The propeller hub needs a tail cone that also holds it on its shaft. Datum: the hub's aft face, flat and 96 mm in diameter. The shaft ends 5 mm inside that face, with an M10 thread 26 mm deep. A pair of wedge lock washers, 16.6 mm across and 2 mm thick together, goes under the screw's head. Two 6 mm holes, 42 mm from the axis, open in the face; they lead to the blades' pins and should be covered in service, yet free once the cone is off. Running astern pulls the hub off with about 600 N; a key takes the torque. The flow should close smoothly behind the hub. It turns at up to 350 rpm in sea water. Two are needed a year.

One screw on the axis does the holding, so the cone is a solid turned piece with a hole through it, made from the tip and parted off. It is 6061 aluminium, black anodised against the sea.

It starts at the hub's 96 mm and narrows over 75 mm to a 28 mm tip, with a 90 mm radius rounding the slope between. The full-width base covers both pin holes.

An 18 mm counterbore, 32 mm deep, sinks the screw's head out of the flow. From its floor 43 mm of metal remain to the hub, so an M10 × 70 screw with the washers reaches 20 mm into the shaft. Because the shaft ends inside the hub, the cone presses on the hub alone. The 600 N astern pull is small for an M10 screw.

The part in CadQuery (millimetres):

```python
"""Spinner. z runs forward from its tip; the hub's aft face lies at z = 75."""

import math
import cadquery as cq

HUB_X = 75
HUB_R = 48
SPINNER_SEAT = 32
BORE_R = 5.5
SEAT_R = 9
TIP_R = 14
BEND = (38, 34)
BEND_R = 90

# The two slopes of the outer wall, and how far from their corner the arc begins and ends
fore = math.atan2(BEND[1], BEND[0] - TIP_R)
aft = math.atan2(HUB_X - BEND[1], HUB_R - BEND[0])
cut = BEND_R * math.tan((aft - fore) / 2)

result = (
    cq.Workplane("XZ")
    .moveTo(SEAT_R, 0)
    .lineTo(TIP_R, 0)
    .lineTo(BEND[0] - cut * math.cos(fore), BEND[1] - cut * math.sin(fore))
    .tangentArcPoint((BEND[0] + cut * math.cos(aft), BEND[1] + cut * math.sin(aft)), relative=False)
    .lineTo(HUB_R, HUB_X)
    .lineTo(BORE_R, HUB_X)
    .lineTo(BORE_R, SPINNER_SEAT)
    .lineTo(SEAT_R, SPINNER_SEAT)
    .close()
    .revolve(360, (0, 0, 0), (0, 1, 0))
)
```
